Hoses reach a moving drilling carriage over a boom, and this mast holds the boom up. It stands on the carriage's flat steel deck. At the top its axis meets that of a 100 mm square tube, 6 mm thick, 1,630 mm above the deck; this tube leans over by 45 degrees and leads to the level boom. The hoses pull down with about 2 kN, 1.7 m out from the mast's axis, and sway as the carriage travels. Eight a year, outdoors.

The load is almost pure bending, 2 kN x 1.7 m = 3.4 kNm, the same all the way down. A constant section suits that, and a square tube bends equally well in both directions when the hoses sway.

I use the same 100 x 100 x 6 tube as the next piece, in S355, so that the walls meet all round. Its section modulus is 62,300 mm³, which gives 55 MPa.

The foot is sawn square for a weld on the deck. The top is sawn at 22.5 degrees, half the turn, so both tubes show the same cut and close without a filler plate. The length of 1,630 is measured on the axis; the outer side is longer and the inner one shorter.

The model, in build123d:

```python
"""Mast."""

from build123d import *

Z = Vector(0, 0, 1)
MAST_W = 100
MAST_WALL = 6
MAST_L = 1630
KNEE_ANGLE = 45
width = MAST_W
height = MAST_W
wall = MAST_WALL
length = MAST_L
mitres = (0, KNEE_ANGLE / 2)

with BuildPart() as piece:
    with BuildSketch(Plane.XY.offset(-width)):
        RectangleRounded(width, height, 2 * wall)
        RectangleRounded(width - 2 * wall, height - 2 * wall, wall, mode=Mode.SUBTRACT)
    extrude(amount=length + 2 * width)
    split(bisect_by=Plane.XY.rotated((0, mitres[0], 0)))
    split(bisect_by=Plane((0, 0, length), z_dir=Z.rotate(Axis.Y, -mitres[1])), keep=Keep.BOTTOM)

result = piece.part
```
